At the front of a liquid-fed scrubbing brush, a holder joins the bristles to a hollow ABS handle. The datum is the handle's shoulder, 25.6 mm across. From it projects a nose 12 mm long, 22.0 mm across at the shoulder and 21.7 mm at its end, to which the holder is bonded. The bristles are 0.4 mm nylon filaments, 75 mm long, in a bundle 21 mm across, and their roots are set in poured epoxy. The liquid, 3.5 L/min of water-based cleaner at 35 °C, must come out in the middle of the bundle through at least 5 mm of clear bore, and the resin must not block it. Scrubbing pushes the tips sideways with 20 N, 89 mm from the shoulder. One is needed for each of 20,000 brushes a year.

I mould it in ABS, so that it solvent-welds to the handle. A web 1.9 mm thick divides it into two cups. The rear one, 12.3 mm deep, follows the nose's taper with 0.05 mm all round. Scrubbing puts 20 x 89 = 1,780 N mm on its 1.4 mm wall at the mouth, about 3 MPa.

The front cup, some 22.5 mm across and 21 mm deep, takes roots and resin. A spout rises 17.8 mm from the web through its middle. Resin poured round it can't reach the 6 mm bore unless it climbs the whole spout. The spout's tip narrows and the cup's mouth flares, which leads the filaments in on both sides once the bundle is parted. For that a pointed pin must stand in the bore while the bundle is pushed in, or the middle filaments would run into the bore and block it. The pin is drawn out at the back before the handle goes on.

Injection moulding needs only two opposed cores, one carrying the pin for the spout. The mould parts at the front of a band of 56 fine ribs, next to a plain collar 26.4 mm across.

The model, in CadQuery:

```python
"""Ferrule."""

from math import cos, radians, sin, tan
import cadquery as cq

DRAFT = 0.6
LEAN = tan(radians(DRAFT))
BARB_BORE = 6
HANDLE_R = 12.8
NOSE_R = 11
SOCKET_L = 12.3
FERRULE_L, FERRULE_RIBS, WEB_Z, KNOT_R, SPOUT_R = 35, 56, 14.2, 11.4, 4.2
BAND_Z, SPOUT_Z = FERRULE_L - 1.5, FERRULE_L - 3


def polar(r, angle):
    return r * cos(radians(angle)), r * sin(radians(angle))


def fluted(r0, z0, r1, z1, count, depth):
    """A finely ribbed cone."""
    bottom, top = (
        [polar(r * (1 - depth / r0 * (k % 2)), 180 * k / count) for k in range(2 * count)]
        for r in (r0, r1)
    )
    return (
        cq.Workplane("XY", origin=(0, 0, z0))
        .polyline(bottom).close()
        .workplane(offset=z1 - z0)
        .polyline(top).close()
        .loft(ruled=True)
    )


def knot_r(z):
    """The bore of the ferrule's cup."""
    return KNOT_R - (FERRULE_L - z) * LEAN * 1.1


def make_ferrule():
    # cup and spout lead the bundle in; an assembly pin in the bore, not drawn here, parts it
    body = (
        cq.Workplane("XZ")
        .polyline([
            (NOSE_R + 0.05, 0),
            (HANDLE_R - 0.35, 0),
            (HANDLE_R + 0.05, BAND_Z),
            (HANDLE_R + 0.4, BAND_Z),
            (HANDLE_R + 0.2, FERRULE_L),
            (KNOT_R + 0.5, FERRULE_L),
            (knot_r(BAND_Z), BAND_Z),
            (knot_r(WEB_Z), WEB_Z),
            (SPOUT_R + 0.2, WEB_Z),
            (SPOUT_R, SPOUT_Z - 2),
            (SPOUT_R - 0.2, SPOUT_Z),
            (BARB_BORE / 2, SPOUT_Z),
            (BARB_BORE / 2 + 0.2, SOCKET_L),
            (NOSE_R + 0.05 - SOCKET_L * LEAN, SOCKET_L),
        ])
        .close()
        .revolve(360, (0, 0), (0, 1))
    )
    ribs = fluted(HANDLE_R + 0.2, BAND_Z - 5, HANDLE_R + 0.35, BAND_Z, FERRULE_RIBS, 0.45).cut(
        cq.Workplane("XY").circle(KNOT_R + 0.7).extrude(FERRULE_L)
    )
    return body.union(ribs)


result = make_ferrule()
```
